Between a battery's negative end and the board that switches it, one conductor carries up to 100 A. Its first joint is an M8 post, taken as datum: a cell terminal lies there with its top at z = 0 and a 12 mm hole that must be covered. The second is an M6 thread at x -53.25, z 15, in a terminal soldered to the upright board; that terminal's face looks forward at y 1.4 (y counts to the rear). The board's own face is at y 13.4 and extends left from x -28. Post and board are mounted separately, may be a millimetre out, and shake in transport, while the solder pins should carry no strain. Indoor use, 4,000 a year.

A straight strip from post to terminal would pass within 1 mm of the board. This bar goes round instead: forward from the post, left, then back to the terminal. Its run keeps 18 mm from the board, and the U it makes can bend and twist a little, which spares the solder pins.

It is copper, 25 × 2 mm, so 100 A flows at 2 A/mm² between the joints. The same width covers the terminal's 12 mm hole all round.

At its end a lug folds up to stand flat against the board's terminal. The lug's hole is 8 mm for an M6, which allows 1 mm of error each way; the post's hole is 9.

The blank is laser-cut and has just the lug's fold. Its corners have 2 mm radii, and so has the inner one where the run turns back to the lug, at x -40.75, y -5: left sharp, it would be a notch, and a crack could start there as the U flexes. A radius of 2 mm still ends 0.4 mm short of the lug's fold. The bar is tinned, then coated with epoxy between the two laps.

CAD program (FreeCAD, mm):

```python
"""Battery bar. From the stack's minus post at the origin to the BMS, in a U that gives between the two."""

import FreeCAD as App
import Part
from FreeCAD import Vector

TRAY_T = 1.5
CLEARANCE = {4: 4.5, 5: 5.5, 6: 6.6, 8: 9}
BOARD_T = 1.6
CELL_T = 50
CELL_H = 115.5
POLE_H = 3
ROW_CELLS = 8
FLOOR_LINER_T = 1
PAD_GAP = 1.5
CELL_PITCH = CELL_T + PAD_GAP
CELL_XS = [CELL_PITCH * (k - (ROW_CELLS - 1) / 2) for k in range(ROW_CELLS)]
CELL_Z = TRAY_T + FLOOR_LINER_T
SHOULDER_Z = CELL_Z + CELL_H
POLE_Z = SHOULDER_Z + POLE_H
LINK_T = 2
LINK_TOP = POLE_Z + LINK_T
BULKHEAD_Y = 108
BAR_Y = 83  # the line of the posts
FUSE_SPAN = 61
POST_XS = (CELL_XS[0], CELL_XS[0] + FUSE_SPAN, CELL_XS[-1])
BAR_W, BAR_T, BAR_R, BAR_CORNER_R = 25, 2, 2, 2
ARM_Y = 78
LUG_HOLE = 8  # over a board terminal's M6 bolt, for errors of height and side
BMS_STANDOFF_L = 10
BMS_Y = BULKHEAD_Y - BMS_STANDOFF_L - BOARD_T  # the face that carries the parts
TERMINAL_SPOTS = ((20, 106), (127, 138), (-80, 138))  # x and z: to the black sockets, to the stack's minus, to plus behind the fuse
TERMINAL_H = 12
TERMINAL_Y = BMS_Y - TERMINAL_H


def terminal_lug(origin, start, level, spot):
    """A bar's end, which runs back from y = start at this level and folds up onto the board terminal at the spot; about the bar's origin."""
    x, z = spot
    side, top = x - BAR_W / 2, z + BAR_W / 2
    front, upper = TERMINAL_Y - BAR_T, level + BAR_T
    section = [(start, level), (TERMINAL_Y, level), (TERMINAL_Y, top), (front, top), (front, upper), (start, upper)]
    wire = Part.makePolygon([Vector(side, y, h) for y, h in section + section[:1]])
    lug = Part.Face(wire).extrude(Vector(BAR_W, 0, 0))

    # the bend, inside and outside
    for corner, radius in ((Vector(x, front, upper), BAR_R), (Vector(x, TERMINAL_Y, level), BAR_R + BAR_T)):
        lug = lug.makeFillet(radius, [e for e in lug.Edges if e.CenterOfMass.isEqual(corner, 0.001)])

    # the top corners
    corners = [e for e in lug.Edges
               if e.CenterOfMass.z > top - 0.001 and abs(e.CenterOfMass.x - x) > BAR_W / 2 - 0.001]
    lug = lug.makeFillet(BAR_CORNER_R, corners)

    hole = Part.makeCylinder(LUG_HOLE / 2, 3 * BAR_T, Vector(x, front - BAR_T, z), Vector(0, 1, 0))
    return lug.cut(hole).translated(-origin)


origin, terminal = Vector(POST_XS[2], BAR_Y, LINK_TOP), TERMINAL_SPOTS[1]
half, rear = BAR_W / 2, ARM_Y - BAR_Y
left, front = terminal[0] - POST_XS[2] - half, rear - BAR_W

blank = [(left, front), (half, front), (half, half), (-half, half), (-half, rear), (left, rear)]
wire = Part.makePolygon([Vector(x, y, 0) for x, y in blank + blank[:1]])
bar = Part.Face(wire).extrude(Vector(0, 0, BAR_T))
bar = bar.makeFillet(BAR_CORNER_R, [e for e in bar.Edges if abs(e.CenterOfMass.z - BAR_T / 2) < 0.001])

bar = bar.fuse(terminal_lug(origin, ARM_Y - half, LINK_TOP, terminal)).removeSplitter()

# the inner corner where the run turns back to the lug; sharp, it could crack as the U flexes
corner = Vector(left + BAR_W, rear, BAR_T / 2)
bar = bar.makeFillet(BAR_CORNER_R, [e for e in bar.Edges if e.CenterOfMass.isEqual(corner, 0.001)])
bar = bar.cut(Part.makeCylinder(CLEARANCE[8] / 2, 3 * BAR_T, Vector(0, 0, -BAR_T)))

result = bar.removeSplitter()
Part.show(result)
```
